A small gearmotor turns the curved door of a delivery robot. This gear sits on its upright shaft and drives a toothed sector on the door.

Datum: the shaft's axis, at its shoulder.
- The shaft is 6 mm thick with a flat 2.5 mm from the axis, and ends 8 mm above the shoulder.
- The sector belongs to a wheel of 132 teeth, module 1.5, pressure angle 20 degrees. Its axis is 112 mm away, which includes 0.25 mm of play. Its teeth stand from 2 to 9 mm above the shoulder, under a steel sheet.
- Torque: up to 0.5 N m, both ways.
- The gear must not creep up the shaft.
- It leaves with the motor through a 35 mm hole.
- It runs dry against plastic teeth. 2,000 a year.

The distance fixes the number of teeth: 2 × 111.75/1.5 − 132 = 17. That is also the fewest that a 20 degree tooth allows without undercut.

The load is light. 0.5 N m at a radius of 12.75 mm is 39 N on the teeth, so the gear's other duties shape it. It is 8 mm high, level with the shaft's end and 1 mm below the sheet. A flange at its foot, 31.5 mm across and 1.5 mm thick, runs 0.5 mm under the sector's teeth. If the gear starts to climb, the flange meets them. It still passes the 35 mm hole.

A hob would run into that flange before the teeth were finished. Pressing steel powder forms teeth, flange and D-shaped bore in one stroke, and sintering hardens the shape.

The bore has 0.08 mm of play for retaining compound. The flat carries the torque.

The part in build123d (millimetres):

```python
"""Door pinion. Bonded on the shaft, whose flat drives it; its flange runs under the rack, so it can't climb off."""

import math
from build123d import *

MODULE = 1.5
PINION_TEETH = 17
BACKLASH = 0.3
SHAFT_D = 6
SHAFT_FLAT = 2.5
PINION_H = 8
PINION_FLANGE = (31.5, 1.5)
PINION_PLAY = 0.08
SIDES = (1, -1)
CUT = Mode.SUBTRACT


def sin(a):
    return math.sin(math.radians(a))


def cos(a):
    return math.cos(math.radians(a))


def polar(r, a):
    return r * cos(a), r * sin(a)


def level(z):
    return Plane.XY.offset(z)


def rounds(plane, points, d, length, taper=0, mode=Mode.ADD):
    """Round bosses on the plane; a positive taper narrows them away from it."""
    with BuildPart() as tool:
        with BuildSketch(plane):
            with Locations(*points):
                Circle(d / 2)
        extrude(amount=length, taper=taper)
    add(tool.part, mode=mode)


def tooth(teeth):
    """One tooth on +x, of 20 degrees pressure angle; its flanks are arcs through the involute."""
    r = MODULE * teeth / 2
    base, root, tip = r * cos(20), r - 1.25 * MODULE, r + MODULE

    def involute(radius):
        a = math.acos(min(base / radius, 1))
        return math.degrees(math.tan(a) - a)

    half = 90 / teeth - math.degrees(BACKLASH / 4 / r) + involute(r)
    radii = (max(base, root), r, tip)
    with BuildSketch() as sketch:
        with BuildLine():
            flanks = [[polar(q, s * (half - involute(q))) for q in (root - 0.5, *radii)] for s in SIDES]
            for flank in flanks:
                ThreePointArc(*flank[1:])
            Polyline(flanks[0][1], flanks[0][0], flanks[1][0], flanks[1][1])
            Line(flanks[0][3], flanks[1][3])
        make_face()
    return sketch.sketch


def shaft_outline(play=0):
    """The gearmotor's shaft with its flat."""
    with BuildSketch() as sketch:
        Circle((SHAFT_D + play) / 2)
        with Locations((SHAFT_FLAT + (SHAFT_D + play) / 2, 0)):
            Rectangle(SHAFT_D, SHAFT_D, mode=CUT)
    return sketch.sketch


def pinion_outline():
    with BuildSketch() as sketch:
        Circle(MODULE * (PINION_TEETH / 2 - 1.25))
        with PolarLocations(0, PINION_TEETH, 180):
            add(tooth(PINION_TEETH))
    return sketch.sketch


with BuildPart() as part:
    extrude(pinion_outline(), amount=PINION_H)
    rounds(level(0), [(0, 0)], *PINION_FLANGE)
    extrude(shaft_outline(PINION_PLAY), amount=PINION_H, mode=CUT)

result = part.part
```
